- Lower bearing of a robotic thumb's swivel: it guides the shaft and takes thrust both ways. Datum: top of the aluminium deck that holds it, z up.
- Deck: 3.5 mm thick, bored 8 mm.
- Shaft: 5.97 mm, hardened and ground. Its 24 mm plate turns above, underside at z 0.5, and must not touch the deck.
- Under the deck a hardened 12 mm shim turns with the shaft, top face at z -3.7. Wanted end play: 0.05 mm.
- Radial load: the worm wheel's 182 N (171 N along its rim, 62 N away from the worm) acts 4.9 mm below the bearing's middle, and the upper bearing is 36 mm above it, so about 207 N.
- Thrust: about 60 N, upward or downward.
- Turns 90° in about a second, greased; 100 a year.

Two hardened faces and a ground shaft rub on this part, so it should be the softer, wearing one: phosphor bronze, turned from bar. The radial pressure is 207 / (6 x 3.65) = 9 MPa, low for slow greased motion.

The sleeve is 8.04 mm outside and is pressed into the 8 mm bore. Its bore is 6 mm once in place, 0.03 mm over the shaft. The program draws that finished size, but pressing closes the bore by about 0.02 mm, so it must be turned to 5.9 mm and reamed to 6 mm in the deck. A flange 10 mm across and 0.5 mm thick fills the gap under the plate, carries the downward thrust and keeps the plate off the deck.

The sleeve is 3.65 mm long, so its end stands 0.15 mm out of the deck. The shim meets bronze there, not aluminium, with the 0.05 mm of play asked for. This end takes the upward 60 N at about 4 MPa. Its 0.3 mm bevel also leads the bush into the deck.

CAD program (OpenSCAD, mm):

```openscad
// Flanged bush, drawn upside down: z = 0 is the top of the deck, and +z points down into it. The bore is drawn as reamed in place.

$fn = 96;

LEAD_IN = 0.3;
PRESS = 0.02;
PLATE_T = 2.5;
DRUM_FOOT = 45.2;
STUB_D = 6;
STUB_BUSH_D = 8;
STUB_FLANGE = 10;
DECK = [38.7, 42.2];
SHIM_T = 0.5;
END_PLAY = 0.05;
WHEEL_W = 5;
WORM_Z = 35.5;
SHIM_Z = WORM_Z + WHEEL_W / 2;

// A flanged bush, with the flange under z = 0 and its lead-in at the upper end.
module flanged_bush(d, bore, length, flange, thick) {
    rotate_extrude()
        polygon([
            [bore / 2, -thick],
            [flange / 2, -thick],
            [flange / 2, 0],
            [d / 2, 0],
            [d / 2, length - LEAD_IN],
            [d / 2 - LEAD_IN, length],
            [bore / 2, length]
        ]);
}

flanged_bush(
    d = STUB_BUSH_D + 2 * PRESS,
    bore = STUB_D,
    length = DECK[1] - SHIM_Z - SHIM_T - END_PLAY,
    flange = STUB_FLANGE,
    thick = DRUM_FOOT - PLATE_T - DECK[1]
);
```
